Every arm of a pocket quadcopter is a trough that needs closing from above, over its wires and its motor, at 800,000 a year. Measured from the ground at the fold axis, the joint is at z 16.4; the 6 mm motor can at x 14.8 ends at z 22.7, with a 0.8 mm shaft and a propeller hub turning from z 24.0 up, and at the far end the trough has a latch loop with a 2.6 mm opening, its bar's underside at z 17.7 and its inner face 4.2 mm from the motor's axis. On the fold axis a fixed 2.9 mm spigot hangs from a ceiling at z 19.3 down to z 18.1 and guides the arm, and behind it a spring leaf, its inner face 3.4 mm from the axis, moves inward by 0.45 mm; a finger may lift the motor end with 10 N. The arm also stands up past the joint: two tongues of its barrel, 3.1 to 3.9 mm from the fold axis and parted from the leaf by slits, reach z 19.1; a slotted rib for the wires at x 6.0 reaches z 18.3; and the motor pod's wall, notched down to z 14.8 behind the loop, steps up to z 18.5 on both sides of it. Ceiling and spigot belong to a fixed cap, whose skirt stops the opened arm on a radial face, 35 degrees clockwise from the beam as seen from above.

Height is tightest over the motor. The crown's top is 0.75 mm thick, with 0.15 mm over the can and 0.4 mm under the propeller. A 1.8 mm hole clears the shaft.

The cover is injection moulded in PA6, tough enough for the snap and for knocks. Its beam has 0.8 mm walls and closes the trough into a box, which shares the 10 N lift.

A hook 2.4 mm wide passes into the loop and catches 0.3 mm under the bar, so no screw is needed. At the other end a sleeve with a 3.05 mm bore turns on the spigot, with 0.15 mm of play. Behind the sleeve the cover is cut back to 2.45 mm from the axis, because the leaf comes in to 2.95 mm. The crown's four windows run out at the top, so the mould opens straight.

The part in CadQuery (millimetres):

```python
"""Arm cover."""

import math
import cadquery as cq

arm_length = 14.8               # fold axis to rotor axis
play = 0.1
least_draft = 0.5
cap_r = 4.9
barrel_r = 3.9
barrel_wall = 0.8
lead_in = 0.3
spigot_d = 2.9
spigot_z = 18.1
sleeve_r = 2.45
journal_play = 0.15             # on the diameter
leaf_half_angle = 30
slit_width = 1.0
stop_angle = -35                # the skirt's end and the beam's shoulder meet on a radial face, so that the stop doesn't prise the skirt open
tongue_from = 92                # the barrel rises into the cover on both sides from here to the slits
split_z = 16.4
beam_z1 = 19.2
beam_root_half, beam_flare, beam_draft = 2.05, 3.5, 1
beam_round = 0.25
arm_wall = 0.8
pod_r = 4.0
crown_r = 3.85
crown_z = 23.6
crown_leg, crown_window_z, shaft_hole_d = 2.2, 20.4, 1.8
loop_r = 4.8
loop_thick = 0.6
loop_bar_z = 17.7
loop_z1 = 18.5
tab_z, tab_half_angle = 14.8, 34  # the cover's tab behind the loop
cheek_to, seam_gap = 50, 1.5    # degrees: the pod's wall steps up beside the loop
hook_width, hook_catch, hook_land = 2.4, 0.3, 0.3
can_d, can_length, motor_z = 6, 15, 7.7
crown_under_z = motor_z + can_length + 1.5 * play
hook_z = loop_bar_z - play
slit_angle = leaf_half_angle + math.degrees(slit_width / 2 / (barrel_r - barrel_wall / 2))


def lean(height, angle):
    return height * math.tan(math.radians(angle))


def polar(r, angle):
    return r * math.cos(math.radians(angle)), r * math.sin(math.radians(angle))


def turned(profile, start=0, end=360):
    """A body of revolution about Z through (r, z) corners, from one angle to another."""
    plane = cq.Plane((0, 0, 0), (*polar(1, start), 0), (*polar(1, start - 90), 0))
    return cq.Workplane(plane).polyline(profile).close().revolve(end - start, (0, 0, 0), (0, 1, 0))


def ring(r0, r1, z0, z1, start=0, end=360):
    return turned([(r0, z0), (r1, z0), (r1, z1), (r0, z1)], start, end)


def cone(r0, z0, r1, z1):
    return turned([(0, z0), (r0, z0), (r1, z1), (0, z1)])


def beam(inset, z):
    """One half of the beam from the split to z, or with an inset its trough."""
    x0, x1 = 0, arm_length - 2
    half = [beam_root_half + lean(x, beam_flare) - inset for x in (x0, x1)]
    return (
        cq.Workplane("XY", origin=(0, 0, split_z))
        .polyline([(x0, -half[0]), (x1, -half[1]), (x1, half[1]), (x0, half[0])])
        .close()
        .extrude(z - split_z, taper=beam_draft)
    )


def stop_shoulder(z):
    """One half of the shoulder at the beam's root, from the split to z."""
    return (
        cq.Workplane("XY", origin=(0, 0, split_z))
        .polyline([(0, 0), polar(cap_r, stop_angle), (cap_r + arm_wall, arm_wall / 2 - beam_root_half)])
        .close()
        .extrude(z - split_z, taper=beam_draft)
    )


def cheeks():
    """The cover's notches for the two steps of the pod's wall beside the loop, about the rotor axis."""
    inner = can_d / 2 + play
    clear = [(inner - play, split_z), (pod_r + play, split_z), (pod_r + play, loop_z1 + play), (inner - play, loop_z1 + play)]
    notch = turned(clear, tab_half_angle, cheek_to + seam_gap)
    return notch.union(notch.mirror("XZ"))


def crown_windows():
    """Four windows that run out at the crown's top, about the rotor axis."""
    legs = (
        cq.Workplane("XY", origin=(0, 0, crown_window_z - 1))
        .rect(4 * pod_r, crown_leg)
        .extrude(crown_z - crown_window_z + 3, taper=least_draft)
    )
    return (
        turned([(can_d / 2 - play / 2, crown_window_z), (pod_r + 1, crown_window_z), (pod_r + 1, crown_z + 1), (can_d / 2 - play, crown_z + 1)])
        .cut(legs)
        .cut(legs.rotate((0, 0, 0), (0, 0, 1), 90))
    )


def cover_room():
    """Barrel bore, trough and the room for the can's top."""
    bore = barrel_r - barrel_wall
    can_room = cone(can_d / 2 + play + 0.02, split_z, can_d / 2 + play / 2, crown_under_z)
    return (
        cone(bore, split_z, bore - lean(beam_z1 - split_z, least_draft), beam_z1 - arm_wall)
        .union(beam(arm_wall, beam_z1 - arm_wall))
        .union(can_room.translate((arm_length, 0, 0)))
    )


def make_crown():
    """The pod's crown with its tab and hook, about the rotor axis."""
    crown = cone(pod_r, split_z, crown_r, crown_z).faces(">Z").edges().fillet(0.4)
    # Tab, and on it the hook with its lead-in
    foot = (pod_r - play / 2, tab_z + play)
    tab = turned([(can_d / 2 + 1.5 * play, tab_z + play), foot, (pod_r, split_z), (can_d / 2 + 1.2 * play, split_z)], -tab_half_angle, tab_half_angle)
    tip = loop_r - loop_thick + hook_catch
    hook = turned(
        [(pod_r - 0.3, foot[1]), foot, (tip, hook_z - hook_land), (tip, hook_z), (pod_r - 0.3, hook_z)], -tab_half_angle, tab_half_angle
    ).intersect(
        cq.Workplane("XY", origin=(0, 0, tab_z)).box(loop_r, hook_width, loop_z1 - tab_z, centered=(False, True, False))
    )
    return crown.union(tab).union(hook)


def make_arm_cover():
    bore = barrel_r - barrel_wall
    slope = lean(beam_z1 - split_z, least_draft)
    rotor = (arm_length, 0, 0)
    cover = (
        beam(0, beam_z1)
        .faces(">Z").edges("not |Y").fillet(beam_round)
        .union(cone(barrel_r, split_z, barrel_r - slope, beam_z1))
        .union(stop_shoulder(beam_z1))
        .union(make_crown().translate(rotor))
        .cut(cover_room())
        .cut(crown_windows().translate(rotor))
        .cut(cheeks().translate(rotor))
        .cut(ring(0, shaft_hole_d / 2, split_z, crown_z).translate(rotor))
    )
    # Sleeve that turns on the cap's spigot, and notches for the arm's tongues and for the leaf's stroke
    r = (spigot_d + journal_play) / 2
    return (
        cover.union(ring(0, sleeve_r - play, spigot_z, beam_z1 - play))
        .cut(turned([(0, spigot_z), (r, spigot_z), (r, beam_z1 - lead_in / 2), (r + lead_in / 2, beam_z1), (0, beam_z1)]))
        .cut(ring(bore - play / 2, barrel_r + 1, split_z, beam_z1, tongue_from - 1, 361 - tongue_from))
        .cut(ring(sleeve_r, barrel_r + 1, split_z, beam_z1, 180 - slit_angle, 180 + slit_angle))
    )


result = make_arm_cover()
```
